- Carries two sealed batteries side by side in the chassis of a rail cart that starts and stops along y.
- Each battery: 172 (x) by 485 (y) by 240 high, 46 kg.
- Datum: the tray's middle, on top of two steel cross members. Their flanges support it from y = 200 to 260 and from −200 to −260; between them is open air.
- A hold-down passes over both batteries at y = 0. It is screwed down with M8 at x = ±200, and the screws can be reached only from above.
- Room: the side girder stands at x = 227 on one side, the cart's middle at −236 on the other.
- Water and dust must not collect under the batteries.
- 40 a year; painted chassis, dry hall.

Two batteries weigh 92 kg, about 0.9 kN, over a 400 mm gap. That bends the floor with at most 0.9 × 0.4 / 8 = 0.045 kN m. Five millimetres of S235 across the 430 mm width, less the two screw holes, sees about 26 MPa, which leaves a wide margin for rail joints.

The blank is laser-cut and folded twice, into a U 505 mm long. The 45 mm rims stand at the two y ends, because that is where braking pushes the batteries. Inside they are 495 apart, so each battery has 5 mm at each end and drops in easily. The other two sides stay open, since the hold-down's legs come down there.

The length lets the floor rest 42 mm deep on each flange, up to where the folds' outside radius of 10 mm begins, and it is welded there.

Two 10.5 mm holes at x = ±200 take M8 screws, with weld nuts underneath because nobody can reach below. The holes admit the 10.5 mm centring collar of a hexagon weld nut DIN 929 M8. A plain 9 mm clearance hole would be 1.5 mm too small for it, and the nut couldn't lie against the floor. Four 50 mm holes vent and drain the floor.

The part in CadQuery (millimetres):

```python
"""Battery tray."""

import cadquery as cq

BATTERY = (172, 485, 240)
TRAY_T, TRAY_W, TRAY_L, TRAY_RIM = 5, 430, 505, 45
STRAP_BOLTS = 400
SIDES = (-1, 1)
NUT_COLLAR = 10.5  # centring collar of a weld nut DIN 929 M8


def pair(pitch, centre=(0, 0)):
    return [(centre[0] + s * pitch / 2, centre[1]) for s in SIDES]


inside = (
    cq.Workplane("XY", origin=(0, 0, TRAY_T))
    .box(TRAY_W, TRAY_L - 2 * TRAY_T, TRAY_RIM, centered=(True, True, False))
    .edges("|X and <Z")
    .fillet(TRAY_T)
)

tray = (
    cq.Workplane("XY")
    .box(TRAY_W, TRAY_L, TRAY_RIM, centered=(True, True, False))
    .edges("|X and <Z")
    .fillet(2 * TRAY_T)
    .cut(inside)
    .faces("<Z")
    .workplane(origin=(0, 0, 0))
    .pushPoints(pair(STRAP_BOLTS))
    .hole(NUT_COLLAR)
    .rarray(BATTERY[0], BATTERY[1] / 2, 2, 2)
    .hole(50)  # vents and drains
)

result = tray
```
